Cables in a robot joint twist as it turns, and their plugs on the circuit board must not feel it. This part grips four cores on the board, ahead of the plugs. Needed: 5,000 a year.

Positions are across the cores, from the middle between two tie holes in the board, and up from the board's face:
- two power cores, 3.4 mm: at 6.9 and -0.3, both 4.2 up;
- bus, 2.8 mm: at -6.9, 2.6 up;
- earth, 3.4 mm: at -6.9, 6.8 up.

Further needs:
- A cable tie, 2.5 wide and 1 thick, passes through the holes, 20.4 apart, and holds everything down.
- The cover leaves 11.4 mm above the board, tie included.
- Cores go in from the side, with their plugs already fitted.
- On some boards the bus lies on the other side.

A soft block that the tie squeezes grips all four cores at once without cutting into them. EPDM rubber does that, and compression moulding gives holes and slits in one step.

Each hole is 0.3 mm smaller than its core, so it grips before the tie is drawn. A 0.8 mm slit leads to each hole, because a fitted plug would never pass through it. The power cores and the bus enter from below. The earth lies straight above the bus, so its slit opens upward.

The block is 20 mm wide, and the tie draws it in by 0.3 mm a side. At 10 mm high it leaves room for the tie under the cover. It is 4 mm thick, wider than the tie, and its upper corners are rounded to 3 mm so that the tie lies close. The outer holes are equally far from the middle; turned end for end, the same clamp serves boards with the bus on the other side.

The part in FreeCAD (millimetres):

```python
"""Large cable clamp. It stands on a board, with a tight hole for each core and a slit to it, and a cable tie draws it shut."""

import math

import FreeCAD as App
import Part
from FreeCAD import Vector

CLAMP = 4
CLAMP_CORNER = 3
PINCH = 0.3
SLIT = 0.8
BUS_WIRE = 2.8
BUS_HEIGHT = 2.6
EARTH_HEIGHT = 6.8
XT60 = dict(name="XT60", plus=-3.6, length=13.5, height=4.2, wire=3.4, clamp_name="Large", clamp=(20, 10), bus=10.2, earth=10.2, lay=("minus", "plus", "bus", "earth"))


def core_size(plug, core):
    return BUS_WIRE if core == "bus" else plug["wire"]


def clamp_lanes(plug, hand=-1):
    """Where the power plug's axis and each core cross a clamp, as y and height over the board. The bus lies on the side hand."""
    axis = hand * (abs(plug["plus"]) - plug["bus"]) / 2
    return {"plug": (axis, plug["height"]), "plus": (axis - plug["plus"], plug["height"]), "minus": (axis + plug["plus"], plug["height"]),
            "bus": (axis + hand * plug["bus"], BUS_HEIGHT), "earth": (axis + hand * plug["earth"], EARTH_HEIGHT)}


def arch(width, bottom, top, corner):
    """A face across x, with round upper corners."""
    side = width / 2
    flat = side - corner
    shoulder = top - corner
    bend = corner * math.sqrt(0.5)
    edges = [
        Part.LineSegment(Vector(0, -side, bottom), Vector(0, side, bottom)),
        Part.LineSegment(Vector(0, side, bottom), Vector(0, side, shoulder)),
        Part.Arc(Vector(0, side, shoulder), Vector(0, flat + bend, shoulder + bend), Vector(0, flat, top)),
        Part.LineSegment(Vector(0, flat, top), Vector(0, -flat, top)),
        Part.Arc(Vector(0, -flat, top), Vector(0, -flat - bend, shoulder + bend), Vector(0, -side, shoulder)),
        Part.LineSegment(Vector(0, -side, shoulder), Vector(0, -side, bottom)),
    ]
    return Part.Face(Part.Wire([edge.toShape() for edge in edges]))


plug = XT60

width, height = plug["clamp"]
part = arch(width, 0, height, CLAMP_CORNER).translated(Vector(-CLAMP / 2, 0, 0)).extrude(Vector(CLAMP, 0, 0))
for core in plug["lay"]:
    y, z = clamp_lanes(plug)[core]
    hole = Part.makeCylinder((core_size(plug, core) - PINCH) / 2, CLAMP + 2, Vector(-CLAMP / 2 - 1, y, z), Vector(1, 0, 0))
    slit = Part.makeBox(CLAMP, SLIT, height, Vector(-CLAMP / 2, y - SLIT / 2, z if core == "earth" else z - height))
    part = part.cut(hole).cut(slit)

result = part.removeSplitter()
Part.show(result)
```
